- Lines the lower half of a toy's hand box, so that the cells don't rub on painted steel.
- Datum: the box's underside and its middle.
- Inside of the box: 35.3 mm wide and 133.3 long; floor at height 0.35, rim at 18.5. The floor meets the walls in a radius of 3.65 mm, and the upright corners begin 61.5 mm from the middle.
- Two D cells lie end to end, at most 34.2 mm across, with their axis at height 17.8.
- The lid closes on the rim and carries the cells' contacts, which hang into both ends from 60 mm outward.
- It must stay put when the cells are taken out.
- Yearly: 50,000.

The largest cell comes down to height 17.8 − 17.1 = 0.7 mm, and the floor lies at 0.35. That leaves 0.35 mm for a liner, so it is card of 0.3 mm, the cheapest sheet that fits; 0.4 would lift the cells.

It is one die-cut rectangle with its sides curved up over a form. The bends have an inner radius of 8 mm. That is wider than the box's own corner, so the card never has to crease into it, and it still stays clear of the round cells. The sides stand against the walls, 0.25 mm from the cells, and a spot of glue keeps the card in place.

They stop at height 16.5, which is 2 mm below the rim, so the lid can't catch them. The length is 116 mm: each end stops 3.5 mm short of the rounded corners and 2 mm short of the contacts.

The model, in build123d:

```python
"""Paper insert."""

import math
from build123d import *

TIN = 0.35  # all drawn shells
PAPER = 0.3
BOX_W = 36
BOX_H = 37
SEAM_Z = BOX_H / 2


def bent_section(points, thickness, radius):
    """The section of a bent strip whose middle line runs through the points; radius is the inner one."""
    with BuildSketch() as sketch:
        sides = []
        for side in (1, -1):
            ways = [(Vector(b) - Vector(a)).normalized() for a, b in zip(points, points[1:])]
            pairs = list(zip([ways[0], *ways], [*ways, ways[-1]]))
            corners = [Vector(p) + Vector(-(a + b).Y, (a + b).X) / (1 + a.dot(b)) * side * thickness / 2 for p, (a, b) in zip(points, pairs)]
            edges, last = [], corners[0]
            for corner, (a, b) in list(zip(corners, pairs))[1:-1]:
                r = radius if a.cross(b).Z * side > 0 else radius + thickness
                setback = r * math.tan(math.radians(a.get_angle(b) / 2))
                edges += [Edge.make_line(last, corner - a * setback), Edge.make_tangent_arc(corner - a * setback, a, corner + b * setback)]
                last = corner + b * setback
            sides.append((edges + [Edge.make_line(last, corners[-1])], corners))
        (left, a), (right, b) = sides
        face = Face(Wire([*left, Edge.make_line(a[-1], b[-1]), *right, Edge.make_line(b[0], a[0])]))
        add(face if face.normal_at().Z > 0 else -face)
    return sketch.face()


def prism(face, plane, start, end):
    """A sketch laid on a plane and extruded between two distances from it."""
    return Solid.extrude(plane.offset(start) * face, plane.z_dir * (end - start))


SIDE = Plane.YZ

w, floor = BOX_W / 2 - TIN - PAPER / 2, TIN + PAPER / 2
with BuildPart() as insert:
    add(prism(bent_section([(-w, SEAM_Z - 2), (-w, floor), (w, floor), (w, SEAM_Z - 2)], PAPER, 8), SIDE, -58, 58))

result = insert.part
```
